This is the first segment of a powered finger, with its drive inside. Origin on the knuckle's 3 mm spindle, x to the tip, z to the back. It turns in a fork 12.6 mm wide, narrowing to 9.5 behind.

The gearmotor is 10 mm across and 41.2 long, on z = 12. Its face at x = -1.5 looks backward, with a 4 mm boss and M1.6 holes 3.5 mm above and below. 6.1 mm bevels lead to a worm, 5.5 by 5.5 mm, upright at x = -8.5 and centred on z = 0. Its flanged bushes are 3.5 mm across, 1.6 long below and 3.3 above. The worm runs on a fixed 13.3 mm wheel whose hub is 6.5 mm wide.

A fixed 2 mm pin, 3.8 mm from the spindle, ends the travel at 7 and 97°; seen from the finger at 0°, it lies at x = -2.7, z = -2.7. The next joint plugs 5.7 mm into the front, to x = 45.5, with a 1.5 mm cross pin at 43.1. A rubber sleeve buttons into 2.5 mm cross holes at x = 20, z = 12. Under it the motor's leads run back below the tube, and pass out through the -y wall to cross the knuckle. Stall is 1.04 N m; at rest 314 N may pull on its underside at x = 16.4. 900 a year.

Motor, worm and spindle must keep their distances in a very narrow body, so I mill it from 7075-T6 and anodise it.

The motor sits in an 11.6 mm tube with a 10.1 mm bore. The 0.75 mm wall is enough: 314 N, 5.4 mm ahead of the case, bends it with 1.7 N m, or 26 MPa. The motor screws against a 1 mm wall and ends at x = 39.7, just where the next joint's plug stops, so it is shut in.

Behind the tube is a 9 mm case with 1.2 mm side walls and a 6.6 mm room for the wheel's hub. Two arms, 6.4 mm apart, carry the worm's bushes; they are 1.6 and 3.2 mm thick, and the thicker one takes the worm's push when a load pulls the finger open. Lugs on the spindle widen the body to 12.5 mm, which guides it in the fork.

A notch in both walls meets the stop pin. At stall that is 1.04 / 0.0038 = 274 N. A slot under the tube's end lets the motor's leads out.

CAD program (build123d, mm):

```python
"""Drive housing."""

import math
from build123d import *

KNUCKLE_RANGE = (7, 97)
PROXIMAL = 52
MODULE = 0.5
WHEEL_TEETH = 25
WORM_PITCH_D = 4.5
CENTRES = (MODULE * WHEEL_TEETH + WORM_PITCH_D) / 2
STOP_D = 2
STOP_R = 3.8
STOP_ANGLE = 225
STOP_CORNER = 1.2
BUSH_D = 3.5
RUNNING = 0.03
MOTOR_RISE = 12
MOTOR_FACE = -1.5
MOTOR_BOSS_D = 4
MOTOR_SCREW_R = 3.5
MOTOR_WALL = 1
TUBE_D, TUBE_BORE, TUBE_END, TUBE_BLEND = 11.6, 10.1, 45.5, 7.5
TUBE_SEAM_X, TUBE_SEAM_W, TUBE_SEAM_D = 4, 0.5, 11.2  # the seam over the back of the tube
CASE_HALF, CASE_ROOM, ARM_GAP, ARM_TOP, ARM_FRONT, LUG_D, LUG_HALF = 4.5, 3.3, 3.2, 6.4, -6.1, 4.8, 6.25
CASE = [(-12, -4.8, 1), (-4.5, -4.8), (1.5, -3), (8.8, -2.1, 1.5), (11, 0, 1), (11, 10), (-2.5, 10), (-2.5, 16), (-6.5, 16, 2), (-12, 10.5, 2)]  # its walls stand above the bevels
WORM_ROOM_X, WHEEL_ROOF, WHEEL_VAULT, WHEEL_WINDOW, LEAD_SLOT_L, LEAD_SLOT_W, LEAD_SLOT_TOP = -4.4, 6.3, 7.05, (5, 7.8, 2.6), 9.5, 5, 8
LEAD_NOTCH = (7.5, 0.8, 3)  # in the -y wall; the motor's leads pass out here
SPINDLE_D = 3
SMALL_PIN_D = 1.5
KNOB_PIN_X = -8.9
STUD_D = 2.5
SLEEVE_STUD_AT = (20, MOTOR_RISE)
CUT = Mode.SUBTRACT
PLANES = {"x": (Plane.YZ, (1, 0, 0)), "y": (Plane.XZ, (0, 1, 0)), "z": (Plane.XY, (0, 0, 1))}


def outline(corners):
    """A polygon whose corners are rounded where they name a radius."""
    with BuildSketch() as s:
        Polygon(*[c[:2] for c in corners], align=None)
        for c in corners:
            if len(c) > 2:
                fillet(s.vertices().sort_by_distance((c[0], c[1], 0))[0], c[2])
    return s.sketch


def rect(a0, a1, b0, b1, radius=0):
    return outline([(a, b, radius) if radius else (a, b) for a, b in ((a0, b0), (a1, b0), (a1, b1), (a0, b1))])


def discs(d, *centres):
    with BuildSketch() as s:
        with Locations(*(centres or [(0, 0)])):
            Circle(d / 2)
    return s.sketch


def laid_at(axis, sketch, at):
    plane, way = PLANES[axis]
    return sketch.moved(Location(Vector(way) * at) * plane.location)


def prism(axis, sketch, start, end, mode=Mode.ADD):
    """Extrudes a sketch along an axis. Its coordinates are y, z for x; x, z for y; x, y for z."""
    return extrude(laid_at(axis, sketch, start), end - start, dir=PLANES[axis][1], mode=mode)


def stop_sweep(travel):
    """The angles between which the corners of a stop pin's room are centred."""
    short = math.degrees(math.asin((STOP_CORNER - STOP_D / 2) / STOP_R))
    return STOP_ANGLE + travel[0] + short, STOP_ANGLE + travel[1] - short


def stop_notch():
    """The room that the stop pin sweeps in the walls of a finger's housing; it is open outward."""
    first, last = stop_sweep(KNUCKLE_RANGE)
    with BuildSketch() as s:
        with BuildLine():
            inner, outer = (CenterArc((0, 0), r, first, last - first) for r in (STOP_R, 3 * STOP_R))
            Line(inner @ 0, outer @ 0)
            Line(inner @ 1, outer @ 1)
        make_face()
        offset(amount=STOP_CORNER)
    return s.sketch


def keyhole(rise, blend):
    """The motor's tube, blended into the sides of the case."""
    with BuildSketch() as s:
        add(discs(TUBE_D, (0, rise)))
        add(rect(-CASE_HALF, CASE_HALF, 3, rise))
        fillet(s.vertices().filter_by_position(Axis.Y, 4, rise - 1), blend)
    return s.sketch


def tube_seam(rise):
    r = TUBE_SEAM_D / 2
    with BuildSketch() as s:
        add(rect(-TUBE_D, TUBE_D, rise - 3, rise + TUBE_D))
        add(outline([(-r, 0), (r, 0), (r, rise + r, r - 0.01), (-r, rise + r, r - 0.01)]), mode=CUT)
    return s.sketch


less = 0

end, wall = TUBE_END - less, MOTOR_FACE - MOTOR_WALL
with BuildPart() as p:
    prism("y", outline(CASE), -CASE_HALF, CASE_HALF)
    prism("y", stop_notch(), -CASE_HALF, CASE_HALF, CUT)
    prism("x", keyhole(MOTOR_RISE, TUBE_BLEND), wall, CASE[4][0])
    prism("x", tube_seam(MOTOR_RISE), TUBE_SEAM_X, TUBE_SEAM_X + TUBE_SEAM_W, CUT)
    prism("x", discs(TUBE_D, (0, MOTOR_RISE)), CASE[4][0], end)
    prism("y", discs(LUG_D), -LUG_HALF, LUG_HALF)
    prism("x", discs(TUBE_BORE, (0, MOTOR_RISE)), MOTOR_FACE, end, CUT)
    chamfer(p.faces().sort_by(Axis.X)[-1].inner_wires()[0].edges(), 0.3)
    prism("x", rect(-CASE_ROOM, CASE_ROOM, -ARM_GAP, ARM_GAP, 1.05), -13, WORM_ROOM_X, CUT)  # worm, between the two arms
    prism("x", rect(-CASE_ROOM, CASE_ROOM, ARM_TOP, 20, 1.55), -13, wall, CUT)  # bevels
    prism("z", rect(ARM_FRONT, 14, -CASE_ROOM, CASE_ROOM, 1.55), -6, WHEEL_ROOF, CUT)  # wheel
    prism("z", rect(ARM_FRONT, WHEEL_WINDOW[0], -CASE_ROOM, CASE_ROOM, 1.55), 0, WHEEL_VAULT, CUT)
    prism("z", rect(MOTOR_FACE, WHEEL_WINDOW[0], -WHEEL_WINDOW[2], WHEEL_WINDOW[2], 1.55), 0, WHEEL_WINDOW[1], CUT)
    prism("z", rect(end - LEAD_SLOT_L, end + 3, -LEAD_SLOT_W / 2, LEAD_SLOT_W / 2, 1.55), 5, LEAD_SLOT_TOP, CUT)  # the leads leave here
    prism("y", rect(LEAD_NOTCH[0], 14, *LEAD_NOTCH[1:], 1.05), -CASE_HALF, 0, CUT)
    prism("z", discs(BUSH_D, (-CENTRES, 0)), -6, ARM_TOP + 1, CUT)
    prism("x", discs(MOTOR_BOSS_D + RUNNING, (0, MOTOR_RISE)), wall, MOTOR_FACE, CUT)
    prism("x", discs(1.7, *[(0, MOTOR_RISE + s * MOTOR_SCREW_R) for s in (1, -1)]), wall, MOTOR_FACE, CUT)
    prism("y", discs(SPINDLE_D + RUNNING), -7, 7, CUT)
    prism("y", discs(SMALL_PIN_D + 0.05, (PROXIMAL - less + KNOB_PIN_X, MOTOR_RISE)), -7, 7, CUT)
    prism("y", discs(STUD_D, SLEEVE_STUD_AT), -7, 7, CUT)

result = p.part
```
